Prosthetic sockets clamp to a knee by four set screws that press on a standard inverted pyramid, which is the part wanted here. Datum is its seat, on a 16 mm shim whose thickness is ground between 0.25 and 0.75 mm to square the flanks to the knee. Below the seat, the aluminium head offers an M12x1 thread down to 15 mm, and a 4 mm dowel crosses it, centred 11 mm down with the middle shim, to be fitted after tightening. Above, the adapter needs flanks at 15 degrees that spread from 11.4 mm across at 0.7 mm up; its hollow is 28 mm wide and 12 mm high. The wearer weighs 150 kg, the proof load is 2,900 N, and the leg twists with up to 50 N m. Sweat and drips reach it. The yearly number is 1,500.

Set screws dig into soft flanks, and sweat attacks plain steel. Stainless 420 hardened to 42 HRC resists both. The piece is turned with its stud, and the four flanks and a slot are then milled before hardening.

It stands 11.3 mm high, with the corners turned to 20.6 mm, so it clears the adapter's hollow. The flanks run into the foot with a 2.3 mm radius, because the bending moment is highest there.

The stud is 14.3 mm long and ends short of the thread's limit. Tightened with 45 N m, it carries about 20 kN, or 227 MPa in its 10.6 mm relief, whose corners are rounded by 0.5 mm.

Friction alone shouldn't hold 50 N m of twist. A 4.04 mm slot, open at the stud's tip, lets the dowel through once the flanks are square. Its floor lies 8.45 mm below the seat, deep enough for the thinnest and the thickest shim.

The model, in build123d:

```python
"""Pyramid."""

import math
from build123d import *

RUN = 0.04                          # play of running fits
DOME_TOP = 28.5
PYRAMID_H, PYRAMID_NECK, PYRAMID_SLOPE, PYRAMID_ROOT = 11.3, 11.4, 15, 2.3
PYRAMID_FOOT, PYRAMID_FOOT_T, PYRAMID_ROUND, PYRAMID_CROWN = 16.6, 0.7, 20.6, 1.3
STUD_D, STUD_PITCH, STUD_L, STUD_ROOT_R = 12, 1, 14.3, 0.5
SHIM_T = 0.5
SHIM_RANGE = STUD_PITCH / 4         # the slot lines up every half turn, so a shim may be this much thinner or thicker
DOWEL_D = 4
DOWEL_R = 18
PYRAMID_SEAT = DOME_TOP + SHIM_T
STUD_SLOT_FLOOR = DOWEL_R + DOWEL_D / 2 + SHIM_RANGE + 0.3 - PYRAMID_SEAT
HANG = (Align.CENTER, Align.CENTER, Align.MAX)


def stud(d, pitch, z0, z1):
    """Half section of a male thread from its shoulder z0 to its tip z1, with relief and chamfer."""
    way, root = math.copysign(1, z1 - z0), d / 2 - 0.7 * pitch
    return [(root, z0), (root, z0 + way * 1.6 * pitch), (d / 2, z0 + way * 1.6 * pitch), (d / 2, z1 - way * 0.7 * pitch), (root, z1)]


def corner_at(builder, point):
    return builder.vertices().sort_by_distance((*point, 0))[0]


def pyramid_blank():
    r, foot, thread = PYRAMID_ROUND / 2, PYRAMID_FOOT / 2, stud(STUD_D, STUD_PITCH, 0, -STUD_L)
    with BuildPart() as pyramid:
        with BuildSketch(Plane.XZ) as section:
            Polygon((0, PYRAMID_H), (foot - 1.5, PYRAMID_H), (r, PYRAMID_H - PYRAMID_CROWN), (r, PYRAMID_H - 2 * PYRAMID_CROWN),
                    (foot, PYRAMID_ROOT - SHIM_T), (foot, 0), *thread, (0, -STUD_L), align=None)
            fillet([corner_at(section, point) for point in thread[:2]], STUD_ROOT_R)
        revolve(axis=Axis.Z)
    return pyramid.part


root = (PYRAMID_NECK / 2, PYRAMID_FOOT_T)
with BuildPart() as pyramid:
    add(pyramid_blank())
    for k in range(4):
        with BuildSketch(Plane.XZ.rotated((0, 0, 90 * k))) as flank:
            with Locations(Location(root, -PYRAMID_SLOPE)):
                Rectangle(PYRAMID_ROUND, PYRAMID_ROUND, align=(Align.MIN, Align.MIN))
            fillet(corner_at(flank, root), PYRAMID_ROOT)
        extrude(amount=PYRAMID_ROUND, both=True, mode=Mode.SUBTRACT)
    with Locations((0, 0, STUD_SLOT_FLOOR)):
        Box(DOWEL_D + RUN, 2 * STUD_D, STUD_L, align=HANG, mode=Mode.SUBTRACT)

result = pyramid.part
```
